- Where it sits: in a mist chamber, under the mouth of a chimney through which a fan drives the mist upward.
- What it does: keeps splashes from below, and the fan's direct blast, out of the chimney.
- Datum: underside of the tank's floor, z = 0, on the chimney's axis.
- Chimney: mouth 82 across, narrowing to 62 higher up. The mist must not be throttled more than there.
- Fan blows along +y from the rear. Liquid stands at z = -100.
- Two blind bosses for 4.2 screws open downward at y = ±58, x = 0.
- A valve limits the room to x = 50 on one side.
- Always wet with disinfectant; taken off for descaling.
- 1,000 a year.

Constant wetting with disinfectant decides the material: stainless steel 316, 1 mm thick, laser cut, bent and passivated.

It is a shallow channel hung by two feet. Its floor measures 84 × 93, a little more than the chimney's 82 mouth, so no splash rises straight in. The two legs stand across the fan's stream, before and behind the mouth, and turn the blast aside.

The mist enters from the two open sides. Each is 91 wide and 27 high, together about 4,900 mm². The chimney's narrowest bore has 3,020 mm², so with a drop of 28 the baffle isn't the tightest place.

At 84 wide it ends at x = 42, 8 clear of the valve. The feet reach to y = ±66 and have 5 mm holes for the 4.2 screws, which takes up the bends' tolerance. The feet are bent first and then the legs.

CAD program (CadQuery, mm):

```python
"""Baffle. Hangs under the chimney and keeps splashes and the fan's direct blast out of it.

It is drawn a quarter turn about z from its place: x here is the brief's y, along the fan's stream.
"""

import cadquery as cq

SIDES = (-1, 1)
BAFFLE_W, BAFFLE_SPAN, BAFFLE_H, BAFFLE_END, BAFFLE_T = 84, 92, 28, 66, 1
BAFFLE_SCREWS = [(0, j * 58) for j in SIDES]

INNER = (BAFFLE_SPAN - BAFFLE_T) / 2
OUTER = (BAFFLE_SPAN + BAFFLE_T) / 2

# The section of bent sheet, with sharp corners
baffle = (
    cq.Workplane("XZ")
    .polyline([
        (-BAFFLE_END, 0),
        (-INNER, 0),
        (-INNER, BAFFLE_T - BAFFLE_H),
        (INNER, BAFFLE_T - BAFFLE_H),
        (INNER, 0),
        (BAFFLE_END, 0),
        (BAFFLE_END, -BAFFLE_T),
        (OUTER, -BAFFLE_T),
        (OUTER, -BAFFLE_H),
        (-OUTER, -BAFFLE_H),
        (-OUTER, -BAFFLE_T),
        (-BAFFLE_END, -BAFFLE_T),
    ])
    .close()
    .extrude(BAFFLE_W / 2, both=True)
)

# Bends of inside radius BAFFLE_T: first their inner corners, then their outer ones
baffle = (
    baffle.edges("|Y")
    .edges(cq.selectors.BoxSelector(
        (-OUTER - 1, -BAFFLE_W, BAFFLE_T / 2 - BAFFLE_H),
        (OUTER + 1, BAFFLE_W, -BAFFLE_T / 2),
    ))
    .fillet(BAFFLE_T)
)
baffle = (
    baffle.edges("|Y")
    .edges("<Z or >Z")
    .filter(lambda e: abs(e.Center().x) < OUTER + 1)
    .fillet(2 * BAFFLE_T)
)

screws = (
    cq.Workplane("XY")
    .pushPoints([(y, x) for x, y in BAFFLE_SCREWS])
    .circle(5 / 2)
    .extrude(-BAFFLE_T)
)

result = baffle.cut(screws)
```
